On our tracked carrier each suspension arm has two plates, pressed onto the ends of a bronze hub that turns on a fixed pin. Sideways scrubbing tries to walk a plate off its seat, toward the coated frame plate beside it. Design the piece that stops it.

Measured from the middle of the track, the arm plate's outer face is at 30.06 mm and the frame plate's inner face at 42 mm. The hub passes through this gap with a diameter of 22.04 mm at most, and ends at 41.8 mm. Round the pivot the arm plate is 36 mm across. The arm swings about 15 degrees in all.

Side load: up to 490 N. Mud and water get in, and nobody will grease it. 480 a year.

This is a plain ring round the hub's end that fills the gap. The gap is 11.94 mm and the ring 11.74 mm long, which leaves 0.2 mm so the arm stays free.

It rubs on a coated frame plate, wet and without grease, so it is acetal: it runs dry, doesn't rust and spares the paint. The bore of 22.5 mm slips over the hub. The outside of 28 mm stays within the arm's 36 mm boss and is a size that rod is sold in. Drilling, chamfering and parting off is then all the work.

Inside its 0.5 mm chamfers the end face has about 175 mm², so 490 N presses with 2.8 MPa, which acetal carries easily.

CAD program (OpenSCAD, mm):

```openscad
// Arm spacer. Keeps a swing arm's plate on its seat. z = 0 is the end on the arm plate, 30.06 mm from the middle of the track; z runs toward the frame plate.

$fn = 96;

PLATE = 4.76;
BREAK = 0.5;  // chamfer on both outer edges
SWING_IN = 25.3;
FRAME_IN = 42;
SWING_HUB_D = 22;

bore = SWING_HUB_D + 0.5;
outside = 28;
long = FRAME_IN - SWING_IN - PLATE - 0.2;
r = outside / 2;

rotate_extrude()
    polygon([
        [bore / 2, 0],
        [r - BREAK, 0],
        [r, BREAK],
        [r, long - BREAK],
        [r - BREAK, long],
        [bore / 2, long]
    ]);
```
